- Closes one end of a hip-width adjuster: holds two guide rods and the bearing of its screw.
- Datum: the screw's axis, on the block's inner face.
- Rods: 16 mm, 42 above and below. They end 8.8 mm past the inner face and must be trapped endwise.
- Screw: 8 mm journal in a flanged bush, 11 mm outside and 10.5 long, pressed in from the inner face.
- Plates in front and behind, each 38.1 mm from the axis. Their M5 screws are 46 above and below, 6.35 outboard of the inner face.
- Load: 700 N from each rod, in opposite directions.
- A cover leaves 14 mm outboard and 58 up and down.
- 300 a year.

Rods and screw must stay parallel or the adjuster binds, so all three seats are machined from one side in one set-up. That calls for a milled block; I use 12.7 mm 6061 plate, 76.2 mm deep so that it fills the gap between the plates, and 112 mm high.

The rod seats are blind, 9 mm deep. The remaining 3.7 mm floor traps the rods, with 0.2 mm to spare. Bearing pressure is 700 / (16 × 8.8) = 5 MPa. The bush's 11 mm hole goes right through for the journal. Small lead-ins help the parts start.

M5 threads, 12 mm deep, enter the front and rear edges at half thickness. Between the rods the block narrows to 38 mm, which saves weight.

The part in CadQuery (millimetres):

```python
"""End block. X runs back from the width screw, Z outboard."""

import cadquery as cq

PLATE_13 = 12.7
PITCH = {5: 0.8}
CORE = {5: 4.2}
POST_DEPTH = 76.2
ROD_D, ROD_Z, ROD_SEAT = 16, 42, 9
SCREW_BUSH_D = 11
END_BLOCK_HEIGHT, END_SCREW_Z = 112, 46

x, y = POST_DEPTH / 2, END_BLOCK_HEIGHT / 2
half = [(x, y), (x, 34), (19, 22), (19, -22), (x, -34), (x, -y)]
end = (
    cq.Workplane("XY")
    .polyline(half + [(-px, -py) for px, py in half])
    .close()
    .extrude(PLATE_13)
    .edges("|Z")
    .filter(lambda e: abs(e.Center().x) < 20)
    .fillet(10)
)

# A lead-in of 45 degrees at each hole in the inner face.
end = (
    end.faces("<Z")
    .workplane(origin=(0, 0, 0))
    .pushPoints([(0, -ROD_Z), (0, ROD_Z)])
    .cskHole(ROD_D, ROD_D + 1, 90, depth=ROD_SEAT)
)
end = (
    end.faces("<Z")
    .workplane(origin=(0, 0, 0))
    .cskHole(SCREW_BUSH_D, SCREW_BUSH_D + 1, 90)
)

# Blind M5 threads, with the core drilled three pitches deeper.
for side in ("<X", ">X"):
    end = (
        end.faces(side)
        .workplane(origin=(0, 0, PLATE_13 / 2))
        .pushPoints([(-END_SCREW_Z, 0), (END_SCREW_Z, 0)])
        .cboreHole(CORE[5], 5, 12, depth=12 + 3 * PITCH[5])
    )

result = end
```
